An energy chain lies beside a gantry's base track and needs a bed. Take x outward from a slot in the track's underside, and y backward from the chain's fixed pivot.
- The slot takes M5 nuts anywhere along it. The chain's bed should be level with the track's underside.
- The chain is 22.4 mm wide, centred at x 79.5. Its end bracket has M3 screws at y -14.5 and -5.5.
- Its lower run lies as far back as y 137.5, and must not wander off outward.
- A foot of the track fills the space up to x 28.5 from y 26 backward.
- The table is 10 mm below the track.
- Load: 10 N.
- 500 a year.

The load is light and 500 a year don't justify a tool, so this is a laser-cut blank of 2 mm 5052-H32 with one bend.

In plan it is an L. The root is 44 mm long and bolts under the track with two M5 screws, 26 mm apart, so it can't swing. It ends at y 24, 2 mm before the track's foot. Beyond that only a strip 28 mm wide runs back under the chain. The strip ends at y 140, just past the chain's farthest lie.

A 14 mm lip is bent up along the outer edge. It stops the chain from wandering outward, with 2.8 mm to spare, and stiffens the 116 mm of strip that has no support below. The chain's M3 screws pass through 3.4 mm holes; plate, nuts and screw ends take about 5.8 mm of the 10 mm above the table.

CAD program (build123d, mm):

```python
"""Chain tray. Hangs under the track, and carries the chain's fixed end and lower run.

The origin is on the lip's outer face and the tray's underside: at the brief's x 95.5 and y 60, 2 mm below the track.
X runs inward, toward the slot, Y backward and Z up. CHAIN_X and BASE_SLOT_X are taken from the track's middle.
"""

from build123d import *

CLEAR = {3: 3.4, 4: 4.5, 5: 5.5, 6: 6.6}
BASE_SLOT_X = 12.5
WINDOW_R = 7
PANEL_T = 2
PANEL_R = 4
CHAIN_PITCH = 20
CHAIN_X = -92
CHAIN_SCREWS = (-14.5, -5.5)
TRAY_OUT, TRAY_IN, TRAY_LIP, TRAY_L, TRAY_ROOT, TRAY_SCREWS = 16, 12, 14, 160, 44, (9, 35)


def bent_strip(along_x, along_z, width, thickness, corner_r):
    """A strip with one bend along Y, its outer corner at the origin."""
    with BuildPart() as strip:
        with BuildSketch(Plane.XZ) as section:
            Polygon((0, 0), (along_x, 0), (along_x, thickness), (thickness, thickness), (thickness, along_z), (0, along_z), align=None)
            fillet(section.vertices().sort_by_distance((thickness, thickness, 0))[0], thickness)
            fillet(section.vertices().sort_by_distance((0, 0, 0))[0], 2 * thickness)
        extrude(amount=width / 2, both=True)
        fillet(strip.edges().filter_by(Axis.Z).group_by(Axis.X)[-1] + strip.edges().filter_by(Axis.X).group_by(Axis.Z)[-1], corner_r)
    return strip.part


TRAY_STRIP = (TRAY_OUT - CHAIN_X - BASE_SLOT_X + 7.5, TRAY_LIP, TRAY_L, PANEL_T, PANEL_R)


def tray_openings():
    with BuildSketch() as openings:
        with Locations((TRAY_OUT + TRAY_IN, TRAY_ROOT - TRAY_L / 2)):
            RectangleRounded(TRAY_L, TRAY_L, WINDOW_R, align=Align.MIN)
        with Locations(*[(TRAY_OUT, CHAIN_PITCH + y - TRAY_L / 2) for y in CHAIN_SCREWS]):
            Circle(CLEAR[3] / 2)
        with Locations(*[(TRAY_OUT - CHAIN_X - BASE_SLOT_X, y - TRAY_L / 2) for y in TRAY_SCREWS]):
            Circle(CLEAR[5] / 2)
    return openings.sketch


with BuildPart() as tray:
    add(bent_strip(*TRAY_STRIP))
    extrude(tray_openings(), PANEL_T, mode=Mode.SUBTRACT)

result = tray.part
```
